Please design the gas tube from a tap to the small front burner of a cooktop. It carries propane at 25 mbar for 1.6 kW, about 17 ml a second.

Datum is the face of the tap's outlet, which looks straight down and takes a 6 mm tube 6 mm deep. The burner's port also looks down. Its axis is 116 mm to the left and 141 mm further back, and its socket ends 57 mm above the datum. Both ends use compression nuts for 6 mm tube. The tap's nut reaches 5 mm below the datum; the burner's reaches down to 31 mm above it. Both need straight tube.

The box floor is 51 mm below the datum, with leads up to 8 mm high on it. The box gets to about 90 °C. One per range, so 3,000 a year, each fitted by hand.

Both ports look down, so the tube is a flat U: down from the tap, straight across, and up to the burner. Lying in one plane, it needs only two bends of the same 20 mm radius and no twist between them.

It is aluminium 3003, 6 x 0.8 mm. That bends easily, and a fitter can still spring it a little to meet both nuts. The 4.4 mm bore passes 17 ml/s at about 1.1 m/s, so the pressure loss is a few pascals out of 2,500.

The run across is √(116² + 141²) = 183 mm long. Its axis lies 34 mm below the tap's outlet. That leaves 9 mm of straight tube under the tap's nut, and 6 mm over the leads on the floor. The tube enters the tap 6 mm and stops 0.5 mm short of the burner socket's end, so the nut can seat the olive before the tube bottoms.

The part in CadQuery (millimetres):

```python
"""Front middle tube. The tap's outlet face, the brief's datum, is at z = 778, with z up; x runs from the tap's axis straight to the burner's."""

import math

import cadquery as cq

T = 1  # thickness of the control panel, which the tap sits behind
KNOB_Z = 803
KNOB_PITCH = 116
TAP_PIPE = 59
TAP_OUTLET = 25
GRATE_PITCH = 290
GRATE_Y = 331
BURNER_Y = 130  # each way from the middle of a grate
PAN_Z = 879
CUP_SOCKET = -44
BURNERS = [("Medium", -1, 1, -3), ("Large", -1, -1, -2), ("Medium", 0, 1, -1), ("Small", 0, -1, 1), ("Large", 1, 1, 2), ("Dual", 1, -1, 3)]
PIPE_Y = T + TAP_PIPE
TUBE_D, TUBE_WALL, TUBE_BEND, TUBE_Z = 6, 0.8, 20, 744
TUBE_SEAT, TUBE_END = TAP_OUTLET - 6, PAN_Z + CUP_SOCKET - 0.5


def tube_run(burner):
    _, column, row, knob = BURNERS[burner]
    return math.hypot(column * GRATE_PITCH - knob * KNOB_PITCH, GRATE_Y + row * BURNER_Y - PIPE_Y)


burner = 3
run = tube_run(burner)

way = (
    cq.Workplane("XZ")
    .moveTo(0, KNOB_Z - TUBE_SEAT)
    .lineTo(0, TUBE_Z + TUBE_BEND)
    .tangentArcPoint((TUBE_BEND, -TUBE_BEND), relative=True)
    .lineTo(run - TUBE_BEND, TUBE_Z)
    .tangentArcPoint((TUBE_BEND, TUBE_BEND), relative=True)
    .lineTo(run, TUBE_END)
)

tube = (
    cq.Workplane("XY", origin=(0, 0, KNOB_Z - TUBE_SEAT))
    .circle(TUBE_D / 2)
    .circle(TUBE_D / 2 - TUBE_WALL)
    .sweep(way)
)

result = tube
```
